A short rotating axle carries a vehicle's drive wheel outboard of two bearings, with a chain sprocket between. Datum: the outer bearing's outboard face, outward positive.

- Two 6004 bearings (20 x 42 x 12 mm), outer ends 48 mm apart. Their inner rings must be located both ways, and pressing them on must not load the balls.
- On the outboard end, all with 20 mm bores: spacer 0 to 15 mm, sprocket 15 to 40, wheel hub 40 to 72. Sprocket and hub have keyways for 6 mm DIN 6885 keys, in line. An end cap with an M8 screw clamps the stack.
- Wheel at 72 mm: 263 N up and 184 N along. Chain at 37 mm: 502 N.
- Torque 11.5 N m peak, 100 rpm, both directions.
- 240 a year.

Each bearing is pressed from its own end against a 25 mm collar, 24 mm long, so the force passes through the inner ring alone. The journals are ground to 20.01 mm for a light press. The wheel seat is 19.98 mm, so the outer bearing slides over it and sprocket and hub go on by hand. A circlip groove holds the inner bearing; the clamped stack holds the outer one.

The seat ends at 71 mm, 1 mm inside the hub's face, so the cap presses on the hub and not on the axle. Two keyways, 20 mm long and 3.5 mm deep, lie in one line.

The weakest place is the 19.4 mm grinding relief at the outer bearing. Simply added, the loads give 51 N m there, or 71 MPa. The load reverses every turn at a notch, so the axle is turned from quenched and tempered 42CrMo4.

CAD program (FreeCAD, mm):

```python
"""Axle. z = 0 is the outer bearing's face toward the wheel; spacer, sprocket and wheel sit on the +z end, which that bearing slides over."""

import math
import FreeCAD as App
import Part
from FreeCAD import Vector

CHEEK_X = 96
END_TAP, END_DRILL = 16, 20  # M8 in the end of an axle
SPROCKET_L = 25
BEARING_BORE = 20
BEARING_W = 12
PILOT_L = 5
LIP_T = 3
SPACER_L = 15
SHAFT_GROOVE = (19, 1.3)
CLIP_PLAY = 0.1
LIP_X, COLLAR_D, COLLAR_L = CHEEK_X + PILOT_L - LIP_T, 25, 24  # each bearing is pressed against the collar from its own end of the axle
JOURNAL_L = 2 * BEARING_W + COLLAR_L
JOURNAL_D, SEAT_D, AXLE_TAIL, RELIEF = BEARING_BORE + 0.01, BEARING_BORE - 0.02, 5, (19.4, 2)  # k6 under the bearings, g6 under the wheel
SPROCKET_X = LIP_X + SPACER_L
HUB_X = SPROCKET_X + SPROCKET_L
HUB_L = 32
SEAT_L = SPACER_L + SPROCKET_L + HUB_L - 1  # ends short of the hub's face, so that the cap clamps
KEY_W = 6
KEY_SINK = 3.5
AXLE_KEY_L, AXLE_KEY_X = 20, (SPROCKET_X + SPROCKET_L / 2, HUB_X + HUB_L / 2)
THREAD_PITCH = {3: 0.5, 4: 0.7, 5: 0.8, 6: 1, 8: 1.25}
LEAD = 0.5  # lead-in chamfers


def lathe(*corners):
    """Half section of a round piece, as (radius, z)."""
    points = [Vector(r, 0, z) for r, z in corners]
    return Part.Face(Part.makePolygon(points + points[:1]))


def blind_thread(d, z, way, tapped, drilled):
    """Corners of a tapped hole that opens at z and runs along way, from the drill's point to the mouth."""
    core = round(d - THREAD_PITCH[d], 1) / 2
    point = core / math.tan(math.radians(59))
    return [(0, z + way * (drilled + point)), (core, z + way * drilled), (core, z + way * tapped), (d / 2, z + way * tapped), (d / 2, z + way * LEAD), (d / 2 + LEAD, z)]


def key_slot(x, z):
    """Round-ended keyway along the axle, centred on z, from its floor at x outward."""
    w, h = KEY_W / 2, (AXLE_KEY_L - KEY_W) / 2
    a, b, c, d = Vector(x, -w, z - h), Vector(x, w, z - h), Vector(x, w, z + h), Vector(x, -w, z + h)
    outline = Part.Wire([
        Part.Arc(a, Vector(x, 0, z - h - w), b).toShape(),
        Part.LineSegment(b, c).toShape(),
        Part.Arc(c, Vector(x, 0, z + h + w), d).toShape(),
        Part.LineSegment(d, a).toShape(),
    ])
    return Part.Face(outline).extrude(Vector(KEY_W, 0, 0))


journal, seat, collar, relief, groove = JOURNAL_D / 2, SEAT_D / 2, COLLAR_D / 2, RELIEF[0] / 2, SHAFT_GROOVE[0] / 2
tail, clip, far, near = -JOURNAL_L - AXLE_TAIL, -JOURNAL_L - CLIP_PLAY, -BEARING_W - COLLAR_L, -BEARING_W
axle = lathe((0, tail), (journal - 1, tail), (journal, tail + 1), (journal, clip - SHAFT_GROOVE[1]), (groove, clip - SHAFT_GROOVE[1]), (groove, clip), (journal, clip),
             (journal, far - RELIEF[1]), (relief, far - RELIEF[1]), (relief, far), (collar, far), (collar, near), (relief, near), (relief, near + RELIEF[1]),
             (journal, near + RELIEF[1]), (journal, 0), (relief, 0), (relief, RELIEF[1]), (seat, RELIEF[1]), (seat, SEAT_L - 1), (seat - 1, SEAT_L),
             *blind_thread(8, SEAT_L, -1, END_TAP, END_DRILL)[::-1]).revolve(Vector(0, 0, 0), Vector(0, 0, 1), 360)
for x in AXLE_KEY_X:
    axle = axle.cut(key_slot(BEARING_BORE / 2 - KEY_SINK, x - LIP_X))

result = axle
Part.show(result)
```
